Design the open-topped case of a plug-in battery for a mini quadcopter. Measure from its front face and its underside.

Inside lies a pouch cell, 20.5 x 25 x 7 mm, from 9.7 to 34.7 mm back, with a protection board 16 mm wide and 2.5 mm long ahead of it. Leave 0.8 mm above the cell for tape and swelling. The plug is 5.6 wide, 3.6 high and 3.5 mm long, flush with the front, its centre 6.95 mm up. It has ears 1 mm wide and 0.8 mm thick, starting 1.15 mm back. Charging pushes it rearward with 10 N.

A lid closes the case 8.85 mm up. Its three hooks, 2.4 mm wide, have ledges 5 mm below that: one on each side 2.95 mm back, one in the middle of the rear. The side hooks' outer faces are 20.6 mm apart, the rear one's is 36.35 mm back, and all tips reach 1.3 mm below the ledges.

The aircraft's bay is 23.2 mm wide. A bump 8 mm wide and 0.85 mm high rises from its floor, 29.1 to 31.3 mm back. Owners pull the pack out rearward by hand. Volume: 200,000 a year.

The plug's 10 N decides the inside of this case, and the bay its outside. It is an ABS injection moulding with 1.05 mm walls, 22.9 mm wide at the rim, where it leaves 0.15 mm each side in the bay and 0.15 mm each side of the cell.

The plug drops into a notch in the front wall. Behind each ear stands a rib that takes the push, and a cheek beside the ear ties that rib to the front wall, so it does not bend alone. Two more ribs meet the shoulders of the pouch and keep it from sliding forward into the wires.

Three windows in the walls take the lid's hooks. A fourth, 8.4 mm wide in the floor, lets the bay's bump click in and hold the pack. A lip 10 mm wide stands 2.5 mm out at the rear for a fingernail. The lower outside edges are rounded at 0.6 mm.

The model, in FreeCAD:

```python
"""Battery tray. The origin is on its underside, in the middle of its width and length; the front face is at y = -18.75.

PACK_Y, PACK_MID, CELL_Y, CATCH_Y, PACK_Z and PLUG_Z are places in the aircraft, where the front face is at y = -10 and the underside at z = 2.75.
"""

import math
import FreeCAD as App
import Part
from FreeCAD import Vector

WALL = 0.95
DRAFT, SHUT_OFF = 1, 3.5         # the default, though walls and ribs here take 0.6; the edges of the plug's notch, where the mould's halves shut on each other
PLAY = 0.1
LATCH_PLAY = 0.12
BELLY = 1.8
HOOK_TIP = 1.3
CELL_W, CELL_L, CELL_H = 20.5, 25, 7    # 702025 pouch at its largest
PROTECTION_W = 16
CELL_PLAY, SWELL = 0.15, 0.8    # each side; over the cell, for its tape and a tenth of its thickness
PACK_WALL, LID_T, PACK_L, PACK_Y = 1.05, WALL, 37.5, -10
PACK_W, PACK_H = CELL_W + 2 * (CELL_PLAY + PACK_WALL), PACK_WALL + CELL_H + SWELL + LID_T
PACK_Z = BELLY + WALL
PACK_MID, CELL_Y = PACK_Y + PACK_L / 2, 12.2
LID_HOOK_Y, LID_HOOK_W, LID_HOOK_L = -15.8, 2.4, 5
PULL_W, PULL_L, PULL_H = 10, 2.5, 1.8
CATCH_Y = 20
CATCH_W = 9
PLUG_W = 5.6
PLUG_L = 3.5
PLUG_H = 3.6
EAR_W = 1
EAR_T = 0.8
PLUG_Z = PACK_Z + PACK_H - LID_T - PLAY - PLUG_H / 2
STOP_H = 3


def slope(height, angle=DRAFT):
    return height * math.tan(math.radians(angle))


def rounded(points, radius):
    """A closed wire through square corners, each rounded to the radius."""
    arcs = []
    for before, point, after in zip([points[-1], *points], points, [*points[1:], points[0]]):
        u = (before - point).normalize() * radius
        v = (after - point).normalize() * radius
        arcs.append((point + u, point + (u + v) * (1 - math.sqrt(0.5)), point + v))
    edges = []
    for arc, following in zip(arcs, [*arcs[1:], arcs[0]]):
        edges.append(Part.Arc(*arc).toShape())
        edges.append(Part.LineSegment(arc[2], following[0]).toShape())
    return Part.Wire(edges)


def drafted(corners, z0, z1, angle=DRAFT, radius=0):
    """A prism from a plan at z0 that narrows on its way to z1."""
    area = sum(a[0] * b[1] - a[1] * b[0] for a, b in zip(corners, [*corners[1:], corners[0]]))
    ring = [Vector(x, y, 0) for x, y in (corners if area > 0 else corners[::-1])]
    inward = [Vector(0, 0, 1).cross(b - a).normalize() for a, b in zip(ring, [*ring[1:], ring[0]])]
    mitres = [(a + b) * (1 / (1 + a.dot(b))) for a, b in zip([inward[-1], *inward], inward)]
    plans = []
    for z, inset in ((z0, 0), (z1, slope(abs(z1 - z0), angle))):
        points = [corner + mitre * inset + Vector(0, 0, z) for corner, mitre in zip(ring, mitres)]
        if radius:
            plans.append(rounded(points, radius - inset))
        else:
            plans.append(Part.makePolygon([*points, points[0]]))
    return Part.makeLoft(plans, True, True)


def oblong(x0, x1, y0, y1):
    return [(x0, y0), (x1, y0), (x1, y1), (x0, y1)]


def slab(profile, half):
    """A profile in y and z, drawn out to both sides of the YZ plane."""
    points = [Vector(-half, y, z) for y, z in profile]
    return Part.Face(Part.makePolygon([*points, points[0]])).extrude(Vector(2 * half, 0, 0))


def plug_notch():
    half = PLUG_W / 2 + PLAY / 2
    return drafted(oblong(-half, half, -PACK_L / 2 - 1, -PACK_L / 2 + 1.5), PLUG_Z - PLUG_H / 2 - PACK_Z, PACK_H, -SHUT_OFF)


def lid_hook_places():
    """The lid's three hooks, with x pointing the way of the barb."""
    side, rear = PACK_W / 2 - PACK_WALL - PLAY, PACK_L / 2 - PACK_WALL - PLAY
    return [App.Placement(Vector(x, y, 0), App.Rotation(Vector(0, 0, 1), turn))
            for x, y, turn in ((side, LID_HOOK_Y, 0), (-side, LID_HOOK_Y, 180), (0, rear, 90))]


def hook_window(depth):
    catch = PACK_H - LID_T - LID_HOOK_L + LATCH_PLAY
    return Part.makeBox(depth, LID_HOOK_W + 2 * PLAY, HOOK_TIP + LATCH_PLAY,
                        Vector(0, -LID_HOOK_W / 2 - PLAY, catch - HOOK_TIP - LATCH_PLAY))


rim, front = PACK_H - LID_T, -PACK_L / 2
plug_z = PLUG_Z - PLUG_H / 2 - PACK_Z
tray = drafted(oblong(-PACK_W / 2, PACK_W / 2, front, -front), rim, 0, 0.6, radius=1.2)
tray = tray.makeFillet(0.6, [e for e in tray.Edges if abs(e.CenterOfMass.z) < 0.01])
# A lip for the fingernail
lip = slab([(-front - 0.5, rim), (-front + PULL_L, rim), (-front + PULL_L - 0.05, rim - PULL_H), (-front + PULL_L - PACK_WALL, rim - PULL_H), (-front + PULL_L - PACK_WALL - 0.05, rim - PACK_WALL), (-front - 0.5, rim - PACK_WALL)], PULL_W / 2)
tray = tray.fuse(lip).removeSplitter()
tray = tray.cut(drafted(oblong(PACK_WALL - PACK_W / 2, PACK_W / 2 - PACK_WALL, front + PACK_WALL, -front - PACK_WALL), rim, PACK_WALL, 0.6, radius=0.5))
# A rib behind each of the plug's ears takes the push of mating, and a cheek beside the ear ties it to the front wall
flank, cheek, ear = PLUG_W / 2 + 0.05, PLUG_W / 2 + EAR_W + 2 * PLAY, PACK_WALL + EAR_T + 2 * PLAY
pocket = [(flank, ear), (cheek, ear), (cheek, PACK_WALL / 2), (cheek + PACK_WALL, PACK_WALL / 2), (cheek + PACK_WALL, PLUG_L), (flank, PLUG_L)]
for side in (-1, 1):
    rib = drafted([(side * x, front + y) for x, y in pocket], PACK_WALL, plug_z + PLUG_H - 0.5, 0.6)
    tray = tray.fuse(rib).removeSplitter()
tray = tray.makeFillet(0.3, [e for e in tray.Edges if abs(e.CenterOfMass.z - PACK_WALL) < 0.01 and e.BoundBox.ZLength < 0.01])
# The plug lies in a notch, with its ears between the front wall and two ribs
tray = tray.cut(plug_notch())
for side in (-1, 1):
    # The pouch's shoulders lie against two more
    shoulder = CELL_Y - CELL_L / 2 - PLAY - PACK_MID
    rib = drafted(oblong(side * (PROTECTION_W / 2 + 0.5), side * (PACK_W / 2 - PACK_WALL / 2), shoulder - 1.2, shoulder), PACK_WALL, PACK_WALL + STOP_H, 0.6)
    tray = tray.fuse(rib).removeSplitter()
# Windows for the lid's hooks, and the one that the frame's bump clicks into
for place in lid_hook_places():
    tray = tray.cut(hook_window(PACK_WALL + 0.3).transformed(place.toMatrix()))
tray = tray.cut(Part.makeBox(CATCH_W - 0.6, 0.95 + 1.5, PACK_WALL + 0.2, Vector(-CATCH_W / 2 + 0.3, CATCH_Y - 0.95 - PACK_MID, -0.1)))

result = tray
Part.show(result)
```
